A toy racing car needs a front wing that looks fast and is the first thing to hit the skirting board. Datum: middle of the front axle; x left, y back, z up; the floor is at z = -45.

- Nose: front wall at y = -22, 1.6 thick, with two slots at x = ±12, closed at z = 6.3, where they are 1.9 wide, and widening by 3 degrees a side to 3.8 at the open bottom.
- A tab under the nose has its top at z = -16.2 and screw holes at (x, y) = (±7, -32).
- Tyres: radius 45, 46 wide, inner face at x = 71.5; they steer 20 degrees each way about x = ±66.
- Keep 15 mm off the floor and within 260 mm of width.
- Crash: 1.1 kg at 2.5 m/s, 3.4 J.
- Fitted from below, before the nose is closed.
- 50,000 a year, indoors and on dry paving.

3.4 J into a thin wing will crack a stiff plastic sooner or later, so I choose polypropylene, which bends and comes back. It is injection moulded and drawn upward.

The wing is a faceted skin 2 mm thick measured upright, 208 mm across, with end plates that rise ahead of the tyres. The end plates are so steep that the same 2 mm would leave only 0.8 mm through their thinnest facet, with a seventh of the bending strength of 2 mm: too weak for a corner that takes the knocks. So they are 4 mm thick measured upright, which gives 1.5 mm there and four times the strength. The extra lies underneath, and runs out into the wing's underside at the foot of each plate. Polypropylene is soft, so three spars, 1.4 mm thick at their lower edges and up to 1.9 inside the ramp, run from tip to tip underneath, and a lip stiffens the leading edge. The lip and the spars are the lowest points, 17.5 mm above the floor. A hollow ramp with 1.6 mm walls, 1.3 on its sloping front, joins the wing to the nose.

Two rails, 11 mm tall, slide up into the nose's slots. Each has a 1.8 mm neck and a wider head on both sides of the wall, so a crash pushes on the wall and a tug can't pull the wing off. Two posts meet the tab, where screws stop the rails from sliding down again. Thin webs brace the posts inside the ramp.

CAD program (build123d, mm):

```python
"""Front wing. Here z = 0 is the floor, 45 below the middle of the front axle."""

import math
from build123d import *

WALL = 1.6
DRAFT = 1.0
PIN_DRAFT = 0.6  # bosses, ribs and bores
PILOT_D = 2.1
POST_D = 5.2
SEAT = 1.8  # plastic under a screw's head
SIDE = Plane.YZ  # outlines in (y, z), heights along x
FRONT = Plane.XZ  # outlines in (x, z), heights along -y
BOTH = (1, -1)


def polar(radius, angle, about=(0, 0)):
    return about[0] + radius * math.cos(math.radians(angle)), about[1] + radius * math.sin(math.radians(angle))


def bearing(a, b):
    """The direction from a to b, in degrees."""
    return math.degrees(math.atan2(b[1] - a[1], b[0] - a[0]))


def lean(height, draft=DRAFT):
    return abs(height) * math.tan(math.radians(draft))


class Around(list):
    """An outline drawn taut round circles (x, y, r), anticlockwise; a negative r is a hollow."""


def circles_of(outline):
    """Corners (x, y) or (x, y, radius), in either sense, as the circles that the outline runs round."""
    if isinstance(outline, Around):
        return outline
    if sum(a[0] * b[1] - b[0] * a[1] for a, b in zip(outline, [*outline[1:], outline[0]])) < 0:
        outline = outline[::-1]
    circles = []
    for k, (x, y, *radius) in enumerate(outline):
        here = Vector(x, y)
        back, on = ((Vector(*p[:2]) - here).normalized() for p in (outline[k - 1], outline[(k + 1) % len(outline)]))
        r = radius[0] if radius else 0
        centre = here + (back + on) * (r / abs(back.cross(on).Z)) if r else here
        circles.append((centre.X, centre.Y, math.copysign(r, on.cross(back).Z)))
    return circles


def stack(outline, levels, at=Plane.XY):
    """A solid on one outline, through levels (height, inset): drafted walls, chamfers and steps, all planes and cones."""
    circles, normals, faces = circles_of(outline), [], []
    for a, b in zip(circles, [*circles[1:], circles[0]]):
        normals.append(Vector(*polar(1, bearing(a, b) - math.degrees(math.acos((a[2] - b[2]) / math.dist(a[:2], b[:2]))))))
    rings = [[] for _ in levels]
    for k, (x, y, r) in enumerate(circles):
        before, after, way = normals[k - 1], normals[k], math.copysign(1, r)
        turn = way * (way * (bearing((0, 0), tuple(after)) - bearing((0, 0), tuple(before))) % 360)
        is_round = r != 0 and all(way * (r - inset) > 0.05 for _, inset in levels)
        ways = (before, before.rotate(Axis.Z, turn / 2), after) if is_round else ((before + after) / (1 + before.dot(after)),)
        for ring, (z, inset) in zip(rings, levels):
            ring.append([Vector(x, y, z) + w * (r - inset) for w in ways])
        if is_round:
            faces += [Face.revolve(Edge.make_line(a[-1][0], b[-1][0]), abs(turn), Axis((x, y, 0), (0, 0, way))) for a, b in zip(rings, rings[1:])]
    for a, b in zip(rings, rings[1:]):
        faces += [Face(Wire.make_polygon([a[k - 1][-1], a[k][0], b[k][0], b[k - 1][-1]])) for k in range(len(a))]
    for ring in (rings[0], rings[-1]):
        faces.append(Face(Wire([e for k, c in enumerate(ring) for e in [Edge.make_line(ring[k - 1][-1], c[0]), *([Edge.make_three_point_arc(*c)] if len(c) > 1 else [])]])))
    return at * closed(faces)


def closed(faces):
    solid = Solid(Shell(faces)).fix()
    return solid if solid.volume > 0 else Solid(solid.shell())  # made again from its mended shell, it comes the right way out


def prism(outline, start, end, at=Plane.XY, inset=0, draft=DRAFT, edge=0):
    """A drafted extrusion: full size at start, leaning in toward end, where edge is its chamfer."""
    if not edge:
        return stack(outline, [(start, inset), (end, inset + lean(end - start, draft))], at)
    knee = end - math.copysign(edge, end - start)
    return stack(outline, [(start, inset), (knee, inset + lean(knee - start, draft)), (end, inset + lean(knee - start, draft) + edge)], at)


def box(x0, x1, y0, y1, r=0):
    return [(x0, y0, r), (x1, y0, r), (x1, y1, r), (x0, y1, r)]


def mirrored(half):
    """A whole outline, or set of corners, from its half at +x."""
    return [*half, *((-p[0], *p[1:]) for p in half[::-1] if p[0])]


def spun(profile, centre=(0, 0), at=Plane.XY, angle=360):
    """A profile of (r, height) or (r, height, corner radius), turned about the height axis through centre."""
    wire = stack(profile, [(0, 0), (1, 0)]).faces().sort_by(Axis.Z)[0] if any(len(p) > 2 for p in profile) else Face(Wire.make_polygon(profile))
    return at * (Pos(*centre) * Solid.revolve(Plane.XZ * wire, angle, Axis.Z))


def peg(centre, d, start, end, at=Plane.XY, draft=PIN_DRAFT, tip=0):
    """A drafted pin or bore: d across at start, leaning in toward end, where tip is its chamfer."""
    r = d / 2 - lean(end - start, draft)
    return spun([(0, start), (d / 2, start), *([(r, end - math.copysign(tip, end - start))] if tip else []), (r - tip, end), (0, end)], centre, at)


def bore(centre, d, start, end, at=Plane.XY, mouth=0.3, draft=0):
    """A seat with a lead-in at start."""
    way = math.copysign(1, end - start)
    return spun([(0, start - way * 0.01), (d / 2 + mouth, start - way * 0.01), (d / 2, start + way * mouth), (d / 2 - lean(end - start, draft), end), (0, end)], centre, at)


def faceted(corners, inset=0):
    """The faceted solid over its corners, or the room in it, with each facet moved in by inset."""
    solid = ConvexPolyhedron(corners, mode=Mode.PRIVATE).solid().clean()
    for face in solid.faces() if inset else ():
        solid = solid.split(Plane(face).offset(-inset), Keep.BOTTOM)
    return solid


def plus(*solids):
    add(list(solids))


def minus(*solids):
    add(list(solids), mode=Mode.SUBTRACT)


def post(spot, joint, root, at=Plane.XY):
    """A boss for a tapping screw, from its root in the wall up to the joint."""
    return peg(spot, POST_D, joint, root, at, -PIN_DRAFT)


def pilot(spot, joint, floor, at=Plane.XY):
    return bore(spot, PILOT_D, joint, floor, at, draft=0.55)


NOSE_FRONT = -22
NOSE_FLOOR = 27
WING_SCREW = (7, -32)
RAIL_X, RAIL_LOW, RAIL_HIGH = 12, 40, 51  # the wing's two T rails in the nose's front wall
WING_T = 2
WING_CORNERS = dict(a0=(0, -81, 22.5), a1=(33, -81, 22.5), a2=(80, -88, 22.5), b0=(0, -71, 25), b1=(31, -71, 25), c0=(0, -22.6, 43), c1=(20, -22.6, 43), d=(52, -49, 31),
                    e=(58, -76, 24.6), f=(57, -49, 34.5), g=(66, -51, 33), h=(68.5, -51.2, 36.3), i=(81, -83, 25.5), j=(89, -58.5, 39), k=(100, -81, 31), m=(94, -60, 47), n=(104, -79, 37))
WING_FACETS = ["a0 a1 b1", "a0 b1 b0", "b0 b1 c1", "b0 c1 c0", "b1 d c1", "b1 a1 d", "a1 e d", "a1 a2 e", "e f d", "e g f", "e a2 g", "a2 i g", "g i h", "h i j", "i k j", "j k m", "k n m"]
END_T, END_FACETS = 4, [("jk", "m"), ("k", "mn")]  # the end plates' thickness along z, and their steep facets: corners at the foot, and free ones
WING_SPARS, SPAR_BEND, SPAR_T, SPAR_LOW = [(-73.5, 76, -80), (-62, 90, -72), (-51, 88, -63)], 32, 1.9, 17.5  # from tip to tip under the wing: y in the middle, x and y of the end
RAMP_PLAN, RAMP_BEVEL = mirrored([(20, -22.6), (12.5, -77, 10)]), 2


def skin(corners, facets, thickness):
    """A faceted sheet and its mirror image, so thick along z."""
    tops = [[(s * corners[n][0], *corners[n][1:]) for n in f.split()] for f in facets for s in BOTH]
    sides = [frozenset(pair) for top in tops for pair in zip(top, [*top[1:], top[0]])]
    down = lambda p: (p[0], p[1], p[2] - thickness)
    rims = [[a, b, down(b), down(a)] for a, b in (pair for pair in sides if sides.count(pair) == 1)]
    return closed([Face(Wire.make_polygon(p)) for p in [*tops, *([down(p) for p in top] for top in tops), *rims]]).clean()


def end_backing(foot, free, side):
    """Thickens a steep facet of an end plate from below; at its foot it runs out into the wing's underside."""
    corners = set()
    for a, b in ((WING_CORNERS[p], WING_CORNERS[q]) for p in foot for q in free):
        for rise, drop in ((0, WING_T / 2), (0, WING_T), (0.3, END_T), (1, WING_T / 2), (1, END_T)):
            x, y, z = (v + rise * (w - v) for v, w in zip(a, b))
            corners.add((side * x, y, z - drop))
    return faceted([*corners])


def ramp(inset):
    top = [(-85, 10), (-85, 22.5 - inset), (-50, 47 - inset, 70), (-20, 57 - inset), (-20, 10)]
    body = (stack(RAMP_PLAN, [(12, inset - 0.6), (60, inset + 3.2)]) & prism(top, -30, 30, SIDE, draft=0)).solid()
    crest = [edge for edge in body.edges() if edge.bounding_box().min.Z > 20 and edge.bounding_box().size.Y > 2 and edge.bounding_box().min.Y < -30]
    return body.chamfer(RAMP_BEVEL - 0.6 * inset, None, crest)


with BuildPart() as wing:
    plus(skin(WING_CORNERS, WING_FACETS, WING_T), ramp(0) - prism([(-90, 0), (-90, 20), (-71, 24), (-10, 46.7), (-10, 0)], -40, 40, SIDE, draft=0))
    minus(ramp(WALL), prism(box(-40, 40, NOSE_FRONT - 0.6, 0), 0, 70, draft=0))
    plus(prism(mirrored([(33, -80.9), (79.6, -87.8), (79.6, -86), (33, -79.1)]), 21.5, 17.5, draft=2))  # lip under the leading edge
    beneath = skin({name: (x, y, z - WING_T / 2) for name, (x, y, z) in WING_CORNERS.items()}, WING_FACETS, 25) + ramp(WALL / 2)
    beneath &= prism(mirrored([(60, SPAR_LOW), (94, SPAR_LOW + 16), (94, 60)]), 0, 100, FRONT, draft=0)
    plus(*[prism(mirrored([(SPAR_BEND, y0 - SPAR_T / 2), (x, y1 - SPAR_T / 2), (x, y1 + SPAR_T / 2), (SPAR_BEND, y0 + SPAR_T / 2)]), 45, 10, draft=0.55) & beneath for y0, x, y1 in WING_SPARS])
    back, (sx, sy) = NOSE_FRONT - 3.6, WING_SCREW
    webs = [box(-sx, sx, sy - 0.5, sy + 0.5), *[box(s * sx - 0.5, s * sx + 0.5, sy, back + 0.2) for s in BOTH]]
    plus(*[prism(outline, NOSE_FLOOR + 3, 60, draft=-0.55) & ramp(WALL / 2) for outline in webs])  # brace the posts
    for s in BOTH:
        rail = [(2.4, back), (2.4, NOSE_FRONT - 0.1), (0.9, NOSE_FRONT - 0.1), (0.9, NOSE_FRONT + 1.95), (2.4, NOSE_FRONT + 1.95), (2.4, NOSE_FRONT + 3.55)]
        plus(Pos(s * RAIL_X, 0) * prism(mirrored(rail), RAIL_LOW, RAIL_HIGH, draft=PIN_DRAFT))
        plus(post((s * WING_SCREW[0], WING_SCREW[1]), NOSE_FLOOR + SEAT, 60) & ramp(WALL / 2))
        minus(pilot((s * WING_SCREW[0], WING_SCREW[1]), NOSE_FLOOR + SEAT, 48), prism(box(s * 14.5, s * 29, -69.5, -65.5), 20, 32, draft=-2))
        plus(*[end_backing(foot, free, s) for foot, free in END_FACETS])
        for y, x, z in ((-67, 94.2, 36), (-73, 97.2, 33.8)):  # gussets of the end plate
            plus(faceted([(s * px, y + t * w, pz) for t in BOTH for px, pz, w in ((x - 9, z - 2.6, 0.7), (x - 0.2, z - 0.6, 0.7), (x + 2.6, z + 5.4, 0.5))]))

result = wing.part
```
